- A knob under the inlet of an air tool that throttles the air by hand, in at least four settings that stay put.
- Datum: the lower face of the inlet block, z = 0, positive upward, on the knob's axis.
- Block: 13.0 mm bore, 12.5 mm deep, with a 2 mm lead-in. Air enters through a 6.5 mm hole in its side, centred at z = 8.0, and leaves through a 6 mm hole in the middle of its roof.
- Below is a 2 mm steel retainer plate, top face at z = -6.4. It reaches in from the inlet hole's side, covers the axis and ends in a blunt tip 3.4 mm beyond it; its sides open at 18 degrees each, from a point 10 mm beyond the axis. It keeps the knob in and can serve as a stop.
- Room round the knob: 11.8 mm radius.
- A sprung 3 mm ball at z = -3.15 presses inward from the inlet hole's side, to 10.6 mm from the axis, and can give way by 0.8 mm.
- 6.3 bar, which pushes the part down with 84 N. Oily fingers.
- 8,000 a year.

Throttle, knob, detent wheel and stop are one zinc die-casting, which forms flutes and slants at no extra cost. Only the barrel and its O-ring groove are turned.

The barrel is 12.94 mm across and hollow. Its top slants from 10.8 mm high down to 5.4. With the low side toward the inlet hole, the air passes almost freely; half a turn later the high side leaves a gap of 0.75 mm. The O-ring sits low on the barrel, between the inlet hole and the outside.

The rim has 18 flutes, 0.8 mm deep, for fingers and ball alike. At 20 degrees apart, they give ten settings in the half turn. A rib under the knob, 2 mm high, meets the retainer's sides at both ends of it.

The 84 N of air thrust goes into a small post in the middle, 0.3 mm proud. At under 2 mm radius its friction hardly resists the fingers, as a rubbing rim would.

The part in CadQuery (millimetres):

```python
"""Regulator, set to full air. Z starts at the knob's top face, 0.3 mm below the inlet block's lower face; X points to the inlet hole."""

from math import asin, atan2, degrees, sin
import cadquery as cq

SEAL_GROOVE_W = 2
SEAL_GROOVE_DEPTH = 1.2
FOOT = [(7, 6), (19.5, 9.7), (23, 6.7)]
KNOB_R, KNOB_T, FLUTES, FLUTE_R, FLUTE_DEPTH, KNOB_RECESS = 11.4, 5.7, 18, 1.7, 0.8, (2.2, 9, 3.5)
BARREL_BORE = 13
BARREL_L = 10.8
BARREL_LOW = 5.4
BARREL_HOLLOW_R = 4
BARREL_SEAL_Z = 3.5
KNOB_POST = 0.3
RETAINER_TIP = 10
REGULATOR_TURN, STOP_R, STOP_W, STOP_H = 180, 9.1, 1.3, 2  # a rib under the knob meets the retainer at full and at least air
RETAINER_SLOPE = atan2(FOOT[1][1], FOOT[1][0] + RETAINER_TIP)
STOP_ANGLE = degrees(RETAINER_SLOPE + asin((RETAINER_TIP * sin(RETAINER_SLOPE) + 0.03) / STOP_R))


def shape(points, radius=0):
    """A face from an outline, with round corners."""
    outline = cq.Sketch().polygon([*points, points[0]])
    if radius:
        outline = outline.vertices().fillet(radius).reset()
    return outline


def turned(profile, radius=0):
    """A profile that is revolved about Z."""
    return cq.Workplane("XZ").placeSketch(shape(profile, radius)).revolve(360, (0, 0, 0), (0, 1, 0))


def groove(z, d, width):
    return turned([(d / 2, z - width / 2), (d, z - width / 2), (d, z + width / 2), (d / 2, z + width / 2)])


def knob_body():
    """The fluted knob, which is also the detent's wheel."""
    outline = (
        cq.Sketch()
        .circle(KNOB_R + 0.05)
        .parray(KNOB_R - FLUTE_DEPTH + FLUTE_R + 0.05, 0, 360, FLUTES)
        .circle(FLUTE_R, mode="s")
        .reset()
    )
    knob = cq.Workplane("XY").placeSketch(outline).extrude(-KNOB_T, taper=1)
    inner, outer, depth = KNOB_RECESS
    recess = turned([(inner, -KNOB_T - 1), (outer, -KNOB_T - 1), (outer - 0.5, depth - KNOB_T), (inner + 0.5, depth - KNOB_T)], radius=0.6)
    post = turned([(0, -KNOB_T), (inner, -KNOB_T), (inner - KNOB_POST, -KNOB_T - KNOB_POST), (0, -KNOB_T - KNOB_POST)])  # takes the air's thrust to the retainer
    stop = (
        cq.Workplane("XZ")
        .moveTo(STOP_R + STOP_W / 2, -KNOB_T - STOP_H / 2)
        .rect(STOP_W, STOP_H)
        .revolve(360 - REGULATOR_TURN - 2 * STOP_ANGLE, (0, 0, 0), (0, 1, 0))
        .rotate((0, 0, 0), (0, 0, 1), STOP_ANGLE)
    )
    return knob.cut(recess).union(post).union(stop)


def barrel(r):
    """The regulator's hollow barrel. Its slanted top covers more of the inlet as it turns."""
    valve = turned([(0, 0), (r[0], 0), (r[1], BARREL_L + 1), (BARREL_HOLLOW_R + 0.4, BARREL_L + 1), (BARREL_HOLLOW_R, 0.8), (BARREL_HOLLOW_R - 0.6, 0.2), (0, 0.2)])
    slant = cq.Plane(
        origin=(0, 0, (BARREL_L + BARREL_LOW) / 2),
        xDir=(BARREL_BORE, 0, BARREL_LOW - BARREL_L),
        normal=(BARREL_L - BARREL_LOW, 0, BARREL_BORE),
    )
    above = cq.Workplane(slant).rect(3 * BARREL_BORE, 3 * BARREL_BORE).extrude(2 * BARREL_L)
    return valve.cut(above)


result = (
    barrel([BARREL_BORE / 2 - 0.03] * 2)
    .cut(groove(BARREL_SEAL_Z, BARREL_BORE - 2 * SEAL_GROOVE_DEPTH, SEAL_GROOVE_W))
    .union(knob_body())
)
```
